Two aluminium plates, above and below a nylon motor housing on a drone, are pulled together by screws. Nylon yields slowly under such a clamp, and the screws would come loose. Something firm must stand between the plates.

- Datum: the lower plate's upper face. The upper plate's underside is 23 mm above it.
- An M3 screw passes through, from below.
- Round each screw the housing has a post, 10 mm across, in which the part is bonded. At least 1.5 mm of the post's wall must remain.
- The screw clamps with about 1,500 N. The motor's thrust adds 28 N of pull.
- The housing gets warm and shakes.
- Sixteen per aircraft, 800 a year.

The part is a spacer in compression, so I need area and a true length. A 6 mm bar with a 3.2 mm bore leaves 15 mm² at its chamfered ends, and 1,500 N presses there with 100 MPa. For 6061-T6 aluminium that is little more than a third of its yield strength. It also expands about twice as much as a carbon steel screw, so 40 °C of warming tightens the clamp by roughly 270 N and does not loosen it. The ends then bear about 120 MPa, still less than half their yield strength. As much cooling takes the same 270 N off, which leaves over 1,200 N against the motor's 28 N.

At 6 mm across it leaves more than 1.8 mm of nylon round it, with room for adhesive. I use the bar's own outside and turn nothing there: drill, chamfer, part off at 23 mm. At 800 a year that makes a short, simple cycle on a lathe.

The bore gives the screw 0.2 mm of play. Both outer edges have a 0.3 mm chamfer, so the sleeve enters its post without scraping off the adhesive and sits flat on both plates.

CAD program (CadQuery, mm):

```python
"""Cup sleeve. Bonded into a cup's post: the screws clamp both plates on it, and not on the nylon"""

import cadquery as cq

CUP_H = 32
MOTOR_Z = 13
PLATE_T = 4
COOLER_T = 2
CUP_SLEEVE = (6, 3.2, MOTOR_Z - PLATE_T + CUP_H // 2 - COOLER_T)

d, bore, long = CUP_SLEEVE
result = (
    cq.Workplane("XY")
    .circle(d / 2)
    .extrude(long)
    .faces("<Z or >Z")
    .edges()
    .chamfer(0.3)
    .faces(">Z")
    .workplane()
    .hole(bore)
)
```
